Needed: the outer shell of a camera joint, sixty a year, used outdoors in dry weather. In two joints of three it holds a stator and sheds its heat; in all it stops the travel. The bearings sit elsewhere.

Datum: the mounting plate's face, on the axis; z runs forward, mm.

- The lid behind is 70 across up to z = 2, with a 60 register up to z = 3. M2.5 screws come through it on a 65 circle, every 60° from 0 and, only on the joint that stops at 50° each way, also at ±15°. They reach z = 7.
- Stator: 60 across, from z = 12 to 22. Its coils, 56.4 across, reach from 7.5 to 26.5.
- The turning hub passes out in front, 42 across. Its flange, 56 across, starts at z = 32.5, or at 33.5 in the joint without a motor. The flange is cut away outside radius 23 over 142°, for the stops.
- Stops: 50° each way on one joint; 35 and 95° on the other two, which face each other on one axis, so that their 95° run in opposite senses.

Peak motor torque is 1 N m.

The motor's torque and the push on the stops pass through this shell, and its M2.5 threads hold the lid to the mounting plate against the weight that the joint carries. That is most on the joint with eight screws, where about 2.3 kg hangs some 140 mm in front of the plate and tips the lid with about 3 N m. Even if one screw took it all, 67 mm from the lid's far edge, it would pull with under 50 N on 5 mm of thread, less than 3 MPa. At 1 N m a stop screw takes 38 N. Even at the top of its head, that presses the wall round its 4 mm of thread with about 27 MPa, a tenth of the yield strength of 6061-T6, which is therefore strong enough, and it conducts heat well. It is turned with every bore open to the rear.

The 60.04 mm bore takes the stator in a thin bond, against a shoulder at z = 22. Beyond that, 58 mm clears the coils, and the front wall starts 1 mm past them. The front opening is 43 mm, half a millimetre round the hub.

Three grooves, 2.5 mm wide and 2.5 mm deep, add almost half to the outer surface for cooling. The first starts at z = 11.5, beyond the M2.5 holes, which end at 9.5.

M3 x 4 cap screws serve as stops, at radius 26.5 in the 4.5 mm front wall. They end at z = 28; 6 mm screws would press into the coils. Two at ±15° give 50° each way. One at 30° gives 35 and 95°. The joint that faces it needs its stop at -30°, so the shell there is turned back 60° on the same six screw places. Every shell has all three holes, so one part fits each joint.

The model, in FreeCAD:

```python
"""Joint housing."""

import math
import FreeCAD as App
import Part
from FreeCAD import Vector

BOND = 0.04
JOINT_D, JOINT_PCD, JOINT_L = 70, 65, 32
JOINT_LID = 2
JOINT_WALL = 4.5
JOINT_MOTOR = dict(d=60, stack=10, ends=4.5, gap_d=43, bore=33, rim=1.8)  # frameless 60 x 10
JOINT_STACK = 12
JOINT_BODY = (42, 25)
FINS, FIN_W, FIN_ROOT = (11.5, 16, 20.5), 2.5, 65
STOP_R = 26.5
ROLL_STOPS, TILT_STOP = (-15, 15), 30
ROLL_SCREW_AT = 15


def polar(r, angle, *z):
    return (r * math.cos(math.radians(angle)), r * math.sin(math.radians(angle)), *z)


def circle_of(r, count, start=0):
    return [polar(r, start + k * 360 / count) for k in range(count)]


def section(profile):
    """Half the section of a round piece, from (diameter, z) or (diameter, z, chamfer) corners."""
    points = [Vector(d / 2, 0, z) for d, z in chamfered(profile)]
    return Part.Face(Part.makePolygon(points + points[:1]))


def chamfered(profile):
    points = []
    for k, (d, z, *edge) in enumerate(profile):
        if not edge:
            points.append((d, z))
            continue
        for other in (profile[k - 1], profile[(k + 1) % len(profile)]):
            share = edge[0] / math.hypot((other[0] - d) / 2, other[1] - z)
            points.append((d + (other[0] - d) * share, z + (other[1] - z) * share))
    return points


JOINT_SCREWS = circle_of(JOINT_PCD / 2, 6)
ROLL_SCREWS = JOINT_SCREWS + [polar(JOINT_PCD / 2, side * ROLL_SCREW_AT) for side in (1, -1)]  # every lid and housing has these holes
TAPPED = dict(joint_housing=(6.5, 7.5), joint_hub=(9, 10), pan_housing=(6.5, 7.5), pan_bearing_seat=(8, 9), leg_root=(7.2, 8.4))  # depth of thread and of hole


def stator_seat(motor, lid, stack, wall):
    """From the front wall back to the lid: room for the coils, the stack's shoulder, its bonded bore."""
    shoulder = stack + motor["stack"]
    return [(motor["d"] - 2, wall), (motor["d"] - 2, shoulder), (motor["d"] + BOND, shoulder), (motor["d"] + BOND, lid, 0.3)]


JOINT_HOUSING_PROFILE = [
    (JOINT_D, JOINT_LID, 0.3), *[corner for z in FINS for corner in ((JOINT_D, z), (FIN_ROOT, z), (FIN_ROOT, z + FIN_W), (JOINT_D, z + FIN_W))],
    (JOINT_D, JOINT_L, 3), (JOINT_BODY[0] + 1, JOINT_L, 0.3), (JOINT_BODY[0] + 1, JOINT_L - JOINT_WALL),
    *stator_seat(JOINT_MOTOR, JOINT_LID, JOINT_STACK, JOINT_L - JOINT_WALL)]

housing = section(JOINT_HOUSING_PROFILE).revolve(Vector(0, 0, 0), Vector(0, 0, 1), 360)
holes = [Part.makeCylinder(2.5 / 2, TAPPED["joint_housing"][1], Vector(x, y, JOINT_LID)) for x, y in ROLL_SCREWS]  # M2.5
holes += [Part.makeCylinder(3 / 2, JOINT_WALL, Vector(*polar(STOP_R, a, JOINT_L - JOINT_WALL)))
          for a in (*ROLL_STOPS, TILT_STOP)]  # M3, for the stop screws
housing = housing.cut(holes)

result = housing
Part.show(result)
```
